Design the shaft that carries a camera lift's torque out of its sealed housing on a sewer crawler. All positions are measured outward from the middle, the same on both sides.

- 0 to 12.95: hub of the drive lever, 12 mm bore, with a 4 × 4 × 25 key on the side of the lever's arm.
- 13 to 19: ball bearing 12 × 24 × 6, fitted from the shaft's end.
- 19 to 31: two lip seals and a wiper for a 12 mm shaft.
- 32 to 44: a crank with a 10 mm hexagon socket, clamped; both cranks stand 113 degrees from the lever's arm, anticlockwise as seen from the crawler's left.
- 47 to 55: plain bush, 8 mm bore; its flange lies from 46 to 47.

Peak torque is 30 N m, and one crank may have to take it all. The shaft swings through 50 degrees. Outside there is gritty water, inside gas at 1.5 bar. 240 a year.

Everything goes on from the ends, so the diameters must fall outward: 12.01 mm under the bearings, 11.95 on the seal lands, 11.3 over the hexagons' corners and 7.96 at the journals. The bearings then pass over the lands without scratching them, and the seal lips pass over the hexagons. A 22 degree cone lifts each lip onto its land.

I turn the shaft from quenched and tempered 420 stainless, 110 mm long. The lands are hardened to 52 HRC and ground, because grit under a lip would groove softer steel.

If one crank takes all 30 N m, torsion is highest in the hexagon, with 5.3 × 30,000 / 9.92³ = 163 MPa. The steel yields at 650 MPa in tension, so at about 375 in shear.

The hexagons are 9.92 across flats. This lets the cranks go on by hand, and their clamps take up the 0.08 mm. The keyway is 4 wide, 2.5 deep and 25 long.

The shaft fits only one way round: turned end for end, it sets the cranks 14 degrees off. Nothing else tells its ends apart, so a punched dot 1 mm wide marks the left end's face (z = 55 in the program). It sits 2.8 mm off the axis, so that nobody takes it for a lathe centre.

The part in CadQuery (millimetres):

```python
"""Cross shaft."""

import math
import cadquery as cq

SEAL_LEAD = 22
CRANK_ANGLE = 40
CRANK_IN = 32
CRANK_HEX = 10
CRANK_PLAY = 0.08  # across the flats, until the clamp screw draws the slit shut
CAP_IN = 13
CAP_BEARING = (12, 24, 6)
CAP_SEAL = (12, 19, 4)
LUG_IN = 47
LEVER_ANGLE = 17
LEVER_KEY = 25
LIGHT_PRESS = 0.01
SLIDE = 0.04
SIDES = (1, -1)


def spun(profile, x=0):
    """The solid that a profile of (radius, z) sweeps about z."""
    return cq.Workplane("XZ", origin=(x, 0, 0)).polyline(profile).close().revolve(360, (0, 0), (0, 1))


def keyway(radius, z0, z1, width=4, depth=2.5):
    """DIN 6885 seat in a shaft along z, on its +x side."""
    seat = cq.Workplane("YZ", origin=(radius - depth, 0, (z0 + z1) / 2))
    return seat.slot2D(z1 - z0, width, 90).extrude(depth + 1)


def hexagon(flats, z0, z1, turn=0):
    """Six flats on a shaft along z."""
    waste = cq.Workplane("XY", origin=(0, 0, z0)).circle(flats).polygon(6, flats / math.cos(math.radians(30)))
    return waste.extrude(z1 - z0).rotate((0, 0, 0), (0, 0, 1), turn)


def cone_length(small, large, degrees):
    return (large - small) / 2 / math.tan(math.radians(degrees))


HEX_END, HEX_CORNERS, CROSS_END = LUG_IN - 1.2, 11.3, LUG_IN + 8
CROSS_SEAT, CROSS_LAND, CROSS_STEP = CAP_BEARING[0] + LIGHT_PRESS, CAP_SEAL[0] - 0.05, CAP_IN + CAP_BEARING[2]


def cross_section():
    seat, land, journal = CROSS_SEAT, CROSS_LAND, 8 - SLIDE
    half = [
        (seat, CROSS_STEP),
        (land, CROSS_STEP),
        (land, CRANK_IN - cone_length(HEX_CORNERS, land, SEAL_LEAD)),
        (HEX_CORNERS, CRANK_IN),
        (HEX_CORNERS, HEX_END - 0.4),
        (HEX_CORNERS - 0.8, HEX_END),
        (journal, HEX_END),
        (journal, CROSS_END - 0.4),
        (journal - 0.8, CROSS_END),
        (0, CROSS_END),
    ]
    return [(d / 2, s * z) for s in (-1, 1) for d, z in half[::s]]


cross = spun(cross_section())
for s in SIDES:
    cross = cross.cut(hexagon(CRANK_HEX - CRANK_PLAY, s * CRANK_IN, s * HEX_END, CRANK_ANGLE + 90 - LEVER_ANGLE))
cross = cross.cut(keyway(6, -LEVER_KEY / 2, LEVER_KEY / 2))
cross = cross.cut(spun([(0, CROSS_END), (0.5, CROSS_END), (0, CROSS_END - 0.5)], 2.8))  # punched dot: this end points to the crawler's left

result = cross
```
